- Job: holds the front of a small toy quadcopter off the ground; one under the outer end of each front arm.
- Reach: 32 mm from the arm's flat underside down to the floor.
- Neighbour: an ABS spigot standing 3 mm down from that underside, 5.9 × 8.3 mm at its root and 5.6 × 7.9 mm at its end, with round corners. The joint is never opened again.
- Load: 7.5 N straight up in a hard landing, many times over.
- Every gram here sits at the far end of an arm.
- Dry rooms and lawns; the leg is in full view.
- 200,000 a year.

A 7.5 N push is small for a column this short, so mass and moulding decide the shape. I make a hollow tapering post in ABS, the spigot's own material, so solvent cement joins the two.

The outside goes from 8 × 10.4 mm at the top to 5 × 6.2 mm at the floor. That taper is also generous draft, and the core comes out of the open top without a slide. Walls are 1 mm, which leaves 0.05 mm a side round the spigot for cement. The top rim bears on the arm's underside, so a landing presses the joint together and doesn't shear the cement. The closed foot is 1.5 mm thick where it wears, and its lower edge is rounded by 1.2 mm.

The model, in CadQuery:

```python
"""Leg."""

import cadquery as cq

THIN = 1.0  # the leg's wall
LEG_TOP = (8, 10.4)
LEG_TIP = (5, 6.2)


def rounded(size, inset):
    a, b = size
    radius = max(0.42 * a - inset, 0.3)
    return cq.Sketch().rect(a - 2 * inset, b - 2 * inset).vertices().fillet(radius)


def stub(top, tip, depth, inset=0):
    """A tapering bar with round corners: the leg's outside or its hollow."""
    low = rounded(tip, inset).moved(cq.Location(cq.Vector(0, 0, -depth)))
    return cq.Workplane("XY").placeSketch(rounded(top, inset), low).loft(ruled=True)


length = 32


def leg_size(depth):
    return tuple(a + (b - a) * depth / length for a, b in zip(LEG_TOP, LEG_TIP))


leg = stub(LEG_TOP, LEG_TIP, length).faces("<Z").edges().fillet(1.2)
leg = leg.cut(stub(LEG_TOP, leg_size(length - 1.5), length - 1.5, THIN))

result = leg
```
